Compound gear before the output of a servo.
- Turns freely on a fixed 1.5 mm hardened pin; datum is that pin's axis, z = 0 on the gear end that it rests on
- Driven at 3.44:1 by a 9-tooth pinion, module 0.45, shift +0.45, 9.0 mm away, z = 3.85 to 7.25; a 5.6 mm hub lies right below that pinion
- Drives, on the opposite side, a 25-tooth wheel, module 0.6, shift -0.15, 10.6 mm away, z = 0.05 to 3.85, at 2.5:1
- That wheel's 6.3 mm neck continues upward past this gear
- A fixed boss, 3.8 mm across, comes down round the pin to z = 6.25; the bushing round the output's axis, 9.3 mm across, overhangs this gear's edge at z = 7.65; elsewhere the roof is at z = 8.35
- Carries 0.156 N m at stall, a quarter more on a 6 V supply; 135 rpm, greased
- Yearly need: 100,000

The output end sets the material: 52 N at stall on a ten-tooth pinion calls for glass-filled nylon. Moulding both sets of teeth in one piece also keeps them in line.

- The pinion has module 0.6 and is 4.2 mm long, so the mating 3.8 mm face stays covered and the wheel above clears it by 0.4 mm.
- The wheel has 31 teeth, module 0.45, with a 3.0 mm face for 22 N. At 14.4 mm across it passes the output's neck with 0.2 mm to spare.
- A recess in the top, 10.2 mm across and 1.1 mm deep, lets the fixed boss reach down round the pin. It also gives the mould a place to gate away from the teeth.
- The 1.52 mm bore bears over 5.9 mm, nearly four pin diameters, which keeps the gear upright although its two tooth forces act at different heights.

CAD program (build123d, mm):

```python
"""Third gear."""

from math import acos, cos, pi, radians, sin, tan
from build123d import *

LAST_CENTRES = 10.6
FIRST_CENTRES = 9.0
LEAD_IN, EDGE, INSIDE_R = 0.3, 0.2, 0.3
PAD_Z = 22.05
PRESSURE_ANGLE = 20
MESH_3 = (0.45, (9, 0.45, 0.9, 0.3), (31, -0.45, 1, 0.2), FIRST_CENTRES, 0.04)
MESH_4 = (0.6, (10, 0.32, 0.95, 0.3), (25, -0.15, 0.9, 0.2), LAST_CENTRES, 0.03)
GEAR_GAP = 0.4  # between overlapping wheels; their end floats take half of it at most
END_PLAY = 0.05
FACE_1, FACE_2, FACE_3, FACE_4 = 1.0, 1.7, 3.0, 3.8
WHEEL_1_Z = PAD_Z + END_PLAY
WHEEL_2_Z = WHEEL_1_Z + FACE_1 + GEAR_GAP
WHEEL_4_Z = WHEEL_2_Z + FACE_2 + GEAR_GAP
WHEEL_3_Z = WHEEL_4_Z + FACE_4 + GEAR_GAP
GEAR_TOP_Z = WHEEL_3_Z + FACE_3
WEB_RECESS, WEB_RECESS_D = 1.1, 10.2
WEB_Z = GEAR_TOP_Z - WEB_RECESS
CENTRE_PIN_D = 1.5
PIN_RUN_PLAY = 0.02
MODULE, PINION, WHEEL, CENTRES, BACKLASH = range(5)
UP = (Align.CENTER, Align.CENTER, Align.MIN)
DOWN = (Align.CENTER, Align.CENTER, Align.MAX)


def level(z):
    return Plane.XY.offset(z)


def under(z):
    """The level z, facing down."""
    return Plane((0, 0, z), x_dir=(-1, 0, 0), z_dir=(0, 0, -1))


def tip_radius(mesh, member):
    count, shift, addendum, _ = mesh[member]
    return mesh[MODULE] * (count / 2 + addendum + shift)


def teeth(mesh, member):
    """The outline of a mesh's pinion or wheel, with one tooth on +x; each root is one arc, tangent to both its flanks."""
    module, (count, shift, _, root_play) = mesh[MODULE], mesh[member]
    alpha, pitch = radians(PRESSURE_ANGLE), 2 * pi / count
    base, tip = module * count / 2 * cos(alpha), tip_radius(mesh, member)
    root = mesh[CENTRES] - tip_radius(mesh, WHEEL if member == PINION else PINION) - root_play * module
    half_at_base = (pi / 2 + 2 * shift * tan(alpha) - mesh[BACKLASH] / 2 / module) / count + tan(alpha) - alpha
    slope = lambda r: acos(min(base / r, 1))
    half = lambda r: half_at_base - tan(slope(r)) + slope(r)
    foot = root
    for _ in range(12):
        gap = pitch / 2 - half(foot)
        foot = root / (cos(gap) - sin(gap) * tan(pi / 4 - (slope(foot) + gap) / 2))
    radii = [foot + (tip - foot) * (k / 5) ** 1.5 for k in range(6)]
    point = lambda r, angle: (r * cos(angle), r * sin(angle))
    with BuildSketch() as sketch:
        with BuildLine():
            for k in range(count):
                rise, fall = ([point(r, k * pitch + side * half(r)) for r in radii] for side in (-1, 1))
                Spline(rise)
                ThreePointArc(rise[-1], point(tip, k * pitch), fall[-1])
                Spline(fall[::-1])
                ThreePointArc(fall[0], point(root, (k + 0.5) * pitch), point(foot, (k + 1) * pitch - half(foot)))
        make_face()
    return sketch.sketch


def lead_in(diameter, size=LEAD_IN):
    """A cone that chamfers a hole's mouth at z = 0, the hole running down."""
    with BuildPart() as cone:
        Cone(diameter / 2, diameter / 2 + size, size, align=DOWN)
    return cone.part


bore = CENTRE_PIN_D + PIN_RUN_PLAY
wheel, pinion, mouth = teeth(MESH_3, WHEEL), teeth(MESH_4, PINION), lead_in(bore, EDGE)
pinion_l, web_z, height = (z - WHEEL_4_Z for z in (WHEEL_3_Z, WEB_Z, GEAR_TOP_Z))
with BuildPart() as part:
    with BuildSketch():
        add(pinion)
    extrude(amount=pinion_l)
    with BuildSketch(level(pinion_l)):
        add(wheel)
    extrude(amount=FACE_3)
    with BuildSketch(under(height)):
        Circle(WEB_RECESS_D / 2)
    extrude(amount=WEB_RECESS, taper=5, mode=Mode.SUBTRACT)
    fillet(part.edges().filter_by_position(Axis.Z, web_z - END_PLAY, web_z + END_PLAY).filter_by(Plane.XY), INSIDE_R)
    Cylinder(bore / 2, height, align=UP, mode=Mode.SUBTRACT)
    add(mouth, rotation=(180, 0, 0), mode=Mode.SUBTRACT)

result = part.part
```
